A mower's front bumper, a box tube 50 mm high, is bolted to a chassis tube behind it at four points. Each point needs a distance piece that keeps the facing walls 12 mm apart; that makes 1200 a year. An M8 bolt passes through it into a rivet nut set flush in an 11 mm hole in the chassis tube. Both walls are only 2 mm thick. The bolt clamps with about 17 kN, and pushing into brush adds about 1 kN at each point. Rain and mud get at the joint.

The thin walls decide the diameter. A narrow bush would press a ring into the 2 mm steel and let the bolt go slack. At 29 mm outside and 10 mm inside, the chamfered faces have about 545 mm², so 17 kN presses with 31 MPa. The diameter also reaches well past the 11 mm hole, so the spacer rests on the chassis wall and not only on the nut.

The length is 12 mm, and the 10 mm bore gives the bolt 1 mm all round, so that the spacer slips on easily.

At 1200 a year this is a bar job: free-cutting steel, drilled, turned and parted off, with 0.3 mm chamfers on every edge. Zinc plating keeps rust away.

The model, in OpenSCAD:

```openscad
// Bumper spacer.

$fn = 96;

BUMPER_GAP = 12;
BUMPER_SPACER_D = 29;

// The section (radius, z) of a ring, to revolve about Z.
module ring_profile(bore, outside, length, edge = 0.3) {
    r = bore / 2;
    big = outside / 2;
    polygon([
        [r + edge, 0], [big - edge, 0],
        [big, edge], [big, length - edge],
        [big - edge, length], [r + edge, length],
        [r, length - edge], [r, edge]
    ]);
}

rotate_extrude()
    ring_profile(10, BUMPER_SPACER_D, BUMPER_GAP);
```
